- One of two parallel bars on which a tool head hangs and slides sideways across a lift arm.
- Datum: the middle of the bar.
- Two end cheeks, 968 mm apart inside, are held to the bar's ends by one M16 screw each.
- The tool's two brackets rest on the bar 475 mm either side of the datum, in seats cut to suit it.
- The arm carries greased bronze bushes, made to suit the bar. They are 506 mm apart between centres, each about 20 mm long.
- Travel through the bushes: 200 mm either way, at 80 mm/s.
- Load: a 480 kg tool puts 3.6 kN on each bracket when standing still, and several times that over bumps.
- Grit, wet grass and long periods outdoors.
- The yearly need is 500.

At full travel one bracket hangs 422 mm outside its bush, and that overhang sizes the bar. It bends with 3.6 kN × 0.422 m = 1.5 kN m. A 55 mm solid bar has a section modulus of 16,300 mm³, so the stress is 93 MPa. A bump of three times the load gives 280 MPa, which quenched and tempered 42CrMo4 bears with a good margin.

The surface has to slide in bronze and resist rust and grit. Piston-rod bar comes ground and hard-chromed, so I buy the finish with the stock and only saw it to length.

It is 968 mm long, and the cheeks clamp against its square ends. Each end has an M16 thread, 32 mm deep. There are no grooves or flats: the whole length can pass through the bushes, and nothing weakens the section where it bends most.

CAD program (CadQuery, mm):

```python
"""Shift bar."""

import cadquery as cq

SHIFT_BAR_D = 55
BAR_TAP = (16, 32)
HITCH_IN = 484


def sawn(d, length, tap, depth):
    """A length of bar along z, about its middle; both ends are tapped."""
    return (
        cq.Workplane("XY")
        .circle(d / 2)
        .extrude(length / 2, both=True)
        .cut(cq.Workplane("XY", origin=(0, 0, -length / 2)).circle(tap / 2).extrude(depth))
        .cut(cq.Workplane("XY", origin=(0, 0, length / 2)).circle(tap / 2).extrude(-depth))
    )


result = sawn(SHIFT_BAR_D, 2 * HITCH_IN, *BAR_TAP)
```
